In a robot's turning camera head, a vertical cable tube of 12 mm outside diameter must turn with the housing and hang from it, yet draw out downward for service. The piece that holds it sits on a flat plate 3 mm thick, which has two clearance holes of 3.4 mm at 12 mm either side of the tube's axis, for M3 x 8 screws from below; the plate's own four screws go in from above, through 3.4 mm holes too, and their heads leave a free radius of 29 mm. A pulley 10 mm below the plate covers the two holes once the plate is on. The tube has to run true to a reducer's bore, though the plate's holes don't place it that well. With the encoder ring that it carries it weighs about 60 g, and it drags with less than 0.1 N m, inside a sealed housing. Yearly need: 120.

The tube needs a grip that one screw releases, and a position that can be set at assembly. A turned ring of 6061 does both.

It is 30 mm across and 7 mm high, with a bore reamed to 12.03 mm so that the tube slides but doesn't rattle. An M4 thread at half height takes a set screw from the side. The wall is 9 mm thick there, which gives that thread ample length, and the small torque needs nothing stronger.

Two tapped M3 holes at 12 mm match the plate; the screws reach 5 mm into them. Their heads can't be reached once the plate is over the pulley, so the collar is screwed tight to the plate first, in the middle of its play. The holes for the plate's own screws have 0.4 mm of play as well: an arbor through the collar and the reducer's bore lines up the plate before those four are tightened from above. A 0.8 mm chamfer on the lower edge of the bore leads the tube in from below.

CAD program (OpenSCAD, mm):

```openscad
// Tube collar. It is centred on the reducer's bore with an arbor; its set screw turns the cable tube.

$fn = 96;
eps = 0.01;

TUBE_D = 12;
TUBE_SCREWS = [[0, -12], [0, 12]];
TUBE_COLLAR = [30, 7];

TUBE_SEAT = TUBE_D + 0.03;

// Upright cylinders.
module rounds(d, z0, z1, at = [[0, 0]]) {
    for (p = at)
        translate([p[0], p[1], z0])
            cylinder(d = d, h = z1 - z0);
}

// Half section of the ring, with its corners chamfered.
module half_section(edge = 0.3, lead_in = 0.8) {
    outer = TUBE_COLLAR[0] / 2;
    seat = TUBE_SEAT / 2;
    height = TUBE_COLLAR[1];
    polygon([
        [seat + lead_in, 0],
        [outer - edge, 0],
        [outer, edge],
        [outer, height - edge],
        [outer - edge, height],
        [seat + edge, height],
        [seat, height - edge],
        [seat, lead_in]
    ]);
}

difference() {
    rotate_extrude() half_section();
    rounds(3, -eps, TUBE_COLLAR[1] + eps, TUBE_SCREWS);
    translate([0, 0, TUBE_COLLAR[1] / 2])
        rotate([0, 90, 0])
            rounds(4, 0, TUBE_COLLAR[0]);
}
```
